- Outer link of a wafer robot's arm; encloses the belt that turns the wrist.
- Datum: wrist axis, underside z = 0; elbow axis at x = 159.8.
- Wrist axle: 44 mm flange seated at z = 6.5; four M4 on 34 mm, from 45°.
- Elbow hub, from below: 44 mm spigot, 6 mm high, 60 mm face; six M3 on 53 mm, from 0°.
- A standing collar, 60.8 to 66.2 mm across, rises to z = 2 round that hub.
- Pulleys: z = 8.5 to 29.5; belt radius 40.7 mm at the wrist. The elbow pulley's flanges, 42.5 mm across, reach from z = 7.5 to 30.5.
- Idler: M4 at (87, 18.7); its spacer, 14.5 to 20.8 mm across, is centred at (84, 18.7) and swings about the M4 to tension the belt. It stands on the floor at z = 8, round a threaded boss that must stay within 8.5 mm across and end below z = 12.
- Lid: 3 mm; M3 at (52, 12), (52, -18), (125, ±37.8), (185.6, ±25.8).
- Leads enter the wrist axle from below; clip screws M3 at (66, -15.5), (101, -15.5).
- Transit lock: M3 below, x = -45.
- Loads: 3.7 kg at the wrist; 15 N m at the elbow; 754 N belt pull.
- 150 a year.

A closed box is stiff for its weight and keeps belt dust in. I hollow it from 6061-T6 plate, open at the top for the belt, with the lid let in 3 mm deep.

Height adds up from the belt: 8 mm floor, 0.5 mm gap, 21 mm of pulley, 1.5 mm gap and 3 mm lid make 34 mm. The wrist end has 50 mm radius and 4.5 mm walls, which leaves 4.8 mm round the belt. The elbow end narrows to 44 mm.

The floor is thick because it does the joining. It takes the elbow's spigot, sunk M3 heads, the axle's 1.5 mm recess and a trough 5 mm deep for the leads. At the elbow, 15 N m puts 15 / (6 x 0.0265) = 94 N on each screw.

A groove 2.5 mm deep, out to 67 mm, surrounds the collar with 0.4 mm of side gap: a labyrinth. Two lid posts stand inside the belt and four bosses on the wall.

The model, in FreeCAD:

```python
"""Forearm."""

import math
import FreeCAD as App
import Part
from FreeCAD import Vector

PITCH = {3: 0.5, 4: 0.7, 5: 0.8, 6: 1.0, 8: 1.25}
CLEARANCE = {3: 3.4, 4: 4.5, 5: 5.5, 6: 6.6, 8: 9.0}  # ISO 273 medium
COUNTERBORE = {3: 6.5, 4: 8.0, 5: 9.5, 6: 11.0, 8: 14.0}
HEAD_SINK = {3: 3.3, 4: 4.5, 5: 5.5, 6: 6.5, 8: 8.5}
FLAT_HEAD = {3: (6.72, 2), 4: (8.96, 2.5)}  # ISO 10642: head, key
DRILL_POINT = 140
LEAD_IN = 0.5  # chamfer on seats and spigots
LINK = 159.8  # between the centres of each link, at which its belt slips on without stretching
BELT_PITCH = 5
UPPER_R = 44
FORE_H = 34
FORE_R = 50
FORE_CHAMFER = 1
LOCK_HOLE_X = -45  # under the forearm's wrist end, for the transit lock
FORE_WALL = 4.5
FORE_FLOOR = 8
FORE_LEDGE = 2
FORE_LID_T = 3
BOSS_R = 3.5
POCKET_R = 5
LID_POSTS = [(52, 12), (52, -18)]  # inside the belt of each link
FORE_SCREW_AT, FORE_NOSE_R, FORE_NOSE_ANGLE = (125, 37.8), 36.5, 45
MAZE_GAP = 0.4
ELBOW_COLLAR_T = 2.7
ELBOW_COLLAR_IN = 2
LEAD_Y, LEAD_CLIP_X = -7.5, (66, 101)  # in each link the leads part between two clips
TROUGH, TROUGH_DEPTH, CABLE_WAY_W = [(0, 0), (30, 0), (54, -6)], 5, 10  # hollow for the leads in the forearm's floor
AT5 = dict(back=0.89, land=0.61, tooth=((1.25, 1.2), (1.81, 0)))  # steel cords; its pulleys have zero-gap grooves
BIG_TEETH = 50
SMALL_TEETH = 25
ARM_BELT_TEETH = 102
ARM_BELT_STRAIN = 0.0012
POST_FLANGE_D = 44
POST_PCD = 34
POST_SINK = 1.5
ELBOW_HUB_D = 60
ELBOW_SPIGOT_D = 44
ELBOW_HUB_PCD = 53
IDLER_X = 84
IDLER_THROW = 3
IDLER_BOSS_D = 8
IDLER_BOSS_H = 3.5
ROLLER_D = 34
ARM_CLIP = dict(d=4.8, t=1, w=9, reach=8, screw=3)
UP = Vector(0, 0, 1)
DOWN = Vector(0, 0, -1)


def polar(radius, degrees):
    return radius * math.cos(math.radians(degrees)), radius * math.sin(math.radians(degrees))


def ring(diameter, count, start=0.0, about=(0, 0)):
    return [(about[0] + x, about[1] + y) for x, y in (polar(diameter / 2, start + 360 * k / count) for k in range(count))]


def both_sides(x, y, start=0):
    return [(start + x, -y), (start + x, y)]


def level(points, z):
    return [(x, y, z) for x, y in points]


def line(a, b):
    return Part.LineSegment(a, b).toShape()


def arc(a, b, c):
    return Part.Arc(a, b, c).toShape()


def cut_holes(shape, points, out, steps):
    """Cuts a hole whose wall runs through steps of (diameter, depth) at each point."""
    cutters = []
    for p in points:
        for (d0, top), (d1, bottom) in zip(steps, steps[1:]):
            if bottom == top:
                continue
            base, into = Vector(*p) - out * top, out * -1
            if d0 == d1:
                cutters.append(Part.makeCylinder(d0 / 2, bottom - top, base, into))
            else:
                cutters.append(Part.makeCone(d0 / 2, d1 / 2, bottom - top, base, into))
    return shape.cut(cutters)


def point_of(d):
    return d / 2 / math.tan(math.radians(DRILL_POINT / 2))


def plain_holes(shape, points, d, depth, out=UP):
    return cut_holes(shape, points, out, [(d, 0), (d, depth)])


def seats(shape, points, d, depth, out=UP):
    """A flat-bottomed or through bore with a lead-in."""
    return cut_holes(shape, points, out, [(d + 2 * LEAD_IN, 0), (d, LEAD_IN), (d, depth)])


def tapped_holes(shape, points, size, depth, out=UP):
    """Blind, with the core hole two pitches deeper."""
    core, end = size - PITCH[size], depth + 2 * PITCH[size]
    return cut_holes(shape, points, out, [(size, 0), (size, depth), (core, depth), (core, end), (0, end + point_of(core))])


def counterbored_holes(shape, points, size, sink, depth, out=UP):
    return cut_holes(shape, points, out, [(COUNTERBORE[size], 0), (COUNTERBORE[size], sink), (CLEARANCE[size], sink), (CLEARANCE[size], depth)])


def countersunk_holes(shape, points, size, depth, out=UP):
    head = FLAT_HEAD[size][0]
    return cut_holes(shape, points, out, [(head, 0), (CLEARANCE[size], (head - CLEARANCE[size]) / 2), (CLEARANCE[size], depth)])


def pitch_radius(teeth):
    return teeth * BELT_PITCH / (2 * math.pi)


def link_lean(r0, r1):
    return 90 - math.degrees(math.asin((r0 - r1) / LINK))


def link_outline(r0, r1):
    """Two round ends, LINK apart, joined by tangents."""
    lean = link_lean(r0, r1)
    (ax, ay), (bx, by) = polar(r0, lean), polar(r1, lean)
    return Part.Face(Part.Wire([
        line(Vector(ax, ay, 0), Vector(LINK + bx, by, 0)),
        arc(Vector(LINK + bx, by, 0), Vector(LINK + r1, 0, 0), Vector(LINK + bx, -by, 0)),
        line(Vector(LINK + bx, -by, 0), Vector(ax, -ay, 0)),
        arc(Vector(ax, -ay, 0), Vector(-r0, 0, 0), Vector(ax, ay, 0)),
    ]))


def belt_run(wheels, strain=0):
    """Spans and arcs of a pitch line that goes anticlockwise round wheels of (x, y, radius); each span as long as it is unstrained."""
    normals = []
    for (x0, y0, r0), (x1, y1, r1) in zip(wheels, wheels[1:] + wheels[:1]):
        normals.append(math.atan2(y1 - y0, x1 - x0) - math.acos((r0 - r1) / math.hypot(x1 - x0, y1 - y0)))
    legs = []
    for k, (x, y, r) in enumerate(wheels):
        wrap = (normals[k] - normals[k - 1]) % math.tau
        x1, y1, r1 = wheels[(k + 1) % len(wheels)]
        span = math.sqrt((x1 - x) ** 2 + (y1 - y) ** 2 - (r - r1) ** 2) / (1 + strain)
        legs.append(dict(x=x, y=y, r=r, start=normals[k - 1], wrap=wrap, span=span, strain=strain))
    return legs


def arm_run(idler_y):
    """The idler runs inside the belt, on its teeth, so that the steel cords are never bent back."""
    return belt_run([(0, 0, pitch_radius(BIG_TEETH)), (LINK, 0, pitch_radius(SMALL_TEETH)),
                     (IDLER_X, idler_y, ROLLER_D / 2 + AT5["tooth"][0][1] + AT5["land"])], ARM_BELT_STRAIN)


def tight_idler():
    """How far from the link's middle the idler stands when the belt is tensioned."""
    near, far = 12, 24
    for _ in range(30):
        y = (near + far) / 2
        length = sum(leg["r"] * leg["wrap"] + leg["span"] for leg in arm_run(y))
        near, far = (y, far) if length < ARM_BELT_TEETH * BELT_PITCH else (near, y)
    return round(y, 2)


IDLER_Y = tight_idler()
POST_HOLES = ring(POST_PCD, 4, 45)
ELBOW_HOLES = ring(ELBOW_HUB_PCD, 6)
FORE_WALL_SCREWS = both_sides(*FORE_SCREW_AT) + both_sides(*polar(FORE_NOSE_R, FORE_NOSE_ANGLE), LINK)
FORE_LID_SCREWS = LID_POSTS + FORE_WALL_SCREWS
IDLER_SCREW, ARM_CLIP_SCREWS = (IDLER_X + IDLER_THROW, IDLER_Y), [(x, LEAD_Y - ARM_CLIP["reach"]) for x in LEAD_CLIP_X]


def round_boss(boss, out, pockets):
    """Edges round a boss on the wall, and where they leave and meet the wall; pockets are (centre, direction to the wall)."""
    radius = BOSS_R + 0.5
    walls, touches, middles = [], [], []
    for centre, to_wall in pockets:
        to_boss = (boss - centre).normalize()
        walls.append(centre + to_wall * POCKET_R)
        touches.append(centre + to_boss * POCKET_R)
        middles.append(centre + (to_wall + to_boss).normalize() * POCKET_R)
    edges = [
        arc(walls[0], middles[0], touches[0]),
        arc(touches[0], boss - out * radius, touches[1]),
        arc(touches[1], middles[1], walls[1]),
    ]
    return edges, walls[0], walls[1]


def link_room(r0, r1):
    """The inside of a link, with a boss on the wall for each lid screw."""
    apart = BOSS_R + 0.5 + POCKET_R
    elbow = Vector(LINK, 0, 0)
    lean = link_lean(r0, r1)
    out = Vector(*polar(1, lean), 0)
    along = Vector(out.y, -out.x, 0)
    start, end = out * r0, elbow + out * r1

    # boss on the straight wall
    boss = Vector(*FORE_SCREW_AT, 0)
    drop = boss.dot(out) - (r0 - POCKET_R)
    shift = math.sqrt(apart ** 2 - drop ** 2)
    pockets = [(boss - out * drop + along * s, out) for s in (-shift, shift)]
    side, side_from, side_to = round_boss(boss, out, pockets)

    # boss on the round nose
    reach = r1 - POCKET_R
    swing = math.degrees(math.acos((reach ** 2 + FORE_NOSE_R ** 2 - apart ** 2) / (2 * reach * FORE_NOSE_R)))
    nose_out = Vector(*polar(1, FORE_NOSE_ANGLE), 0)
    ways = [Vector(*polar(1, FORE_NOSE_ANGLE + s), 0) for s in (swing, -swing)]
    nose, nose_from, nose_to = round_boss(elbow + nose_out * FORE_NOSE_R, nose_out, [(elbow + way * reach, way) for way in ways])

    between = elbow + Vector(*polar(r1, (lean + FORE_NOSE_ANGLE + swing) / 2), 0)
    half = [line(start, side_from), *side, line(side_to, end), arc(end, between, nose_from), *nose]
    other_half = [e.mirror(Vector(0, 0, 0), Vector(0, 1, 0)) for e in reversed(half)]
    nose_end = arc(nose_to, Vector(LINK + r1, 0, 0), Vector(nose_to.x, -nose_to.y, 0))
    wrist_end = arc(Vector(start.x, -start.y, 0), Vector(-r0, 0, 0), start)
    return Part.Face(Part.Wire([*half, nose_end, *other_half, wrist_end]))


def add_idler_boss(shape, floor):
    boss = Part.makeCylinder(IDLER_BOSS_D / 2, floor + IDLER_BOSS_H, Vector(*IDLER_SCREW, 0))
    shape = shape.fuse(boss).removeSplitter()
    return plain_holes(shape, [(*IDLER_SCREW, floor + IDLER_BOSS_H)], 4, floor + IDLER_BOSS_H)


def add_lid_posts(shape, height):
    posts = [Part.makeCylinder(BOSS_R, height, Vector(*p)) for p in level(LID_POSTS, 0)]
    return shape.fuse(posts).removeSplitter()


ELBOW_COLLAR_BORE = ELBOW_HUB_D + 2 * MAZE_GAP
ELBOW_COLLAR_D = ELBOW_COLLAR_BORE + 2 * ELBOW_COLLAR_T
ELBOW_GROOVE_DEPTH = ELBOW_COLLAR_IN + 0.5
FORE_RIM = FORE_WALL - FORE_LEDGE


def trough(k):
    a, b = (Vector(x, y, 0) for x, y in TROUGH[k:k + 2])
    along = (b - a).normalize() * (CABLE_WAY_W / 2)
    side = Vector(-along.y, along.x, 0)
    return Part.Face(Part.Wire([
        line(a - side, b - side),
        arc(b - side, b + along, b + side),
        line(b + side, a + side),
        arc(a + side, a - along, a - side),
    ]))


def raised(face, z, height):
    return face.translated(Vector(0, 0, z)).extrude(Vector(0, 0, height))


arm = raised(link_outline(FORE_R, UPPER_R), 0, FORE_H)
arm = arm.makeChamfer(FORE_CHAMFER, [e for e in arm.Edges if e.CenterOfMass.z < 0.01])
arm = arm.cut(raised(link_outline(FORE_R - FORE_RIM, UPPER_R - FORE_RIM), FORE_H - FORE_LID_T, FORE_LID_T))
arm = arm.cut(raised(link_room(FORE_R - FORE_WALL, UPPER_R - FORE_WALL), FORE_FLOOR, FORE_H))
arm = add_lid_posts(arm, FORE_H - FORE_LID_T)
arm = add_idler_boss(arm, FORE_FLOOR)
arm = seats(arm, [(LINK, 0, 0)], ELBOW_SPIGOT_D, FORE_FLOOR, DOWN)
arm = counterbored_holes(arm, [(LINK + x, y, FORE_FLOOR) for x, y in ELBOW_HOLES], 3, HEAD_SINK[3], FORE_FLOOR)
# groove for the standing collar round the elbow hub
groove = Part.makeCylinder(ELBOW_COLLAR_D / 2 + MAZE_GAP, ELBOW_GROOVE_DEPTH, Vector(LINK, 0, 0))
groove = groove.cut(Part.makeCylinder(ELBOW_HUB_D / 2, ELBOW_GROOVE_DEPTH, Vector(LINK, 0, 0)))
arm = arm.cut(groove)
arm = seats(arm, [(0, 0, FORE_FLOOR)], POST_FLANGE_D, POST_SINK)
arm = countersunk_holes(arm, level(POST_HOLES, 0), 4, FORE_FLOOR, DOWN)
for k in range(len(TROUGH) - 1):
    arm = arm.cut(raised(trough(k), FORE_FLOOR - TROUGH_DEPTH, TROUGH_DEPTH))
arm = tapped_holes(arm, level(ARM_CLIP_SCREWS, FORE_FLOOR), 3, 5)
arm = tapped_holes(arm, [(LOCK_HOLE_X, 0, 0)], 3, 5, DOWN)
arm = tapped_holes(arm, level(FORE_LID_SCREWS, FORE_H - FORE_LID_T), 3, 7)

result = arm.removeSplitter()
Part.show(result)
```
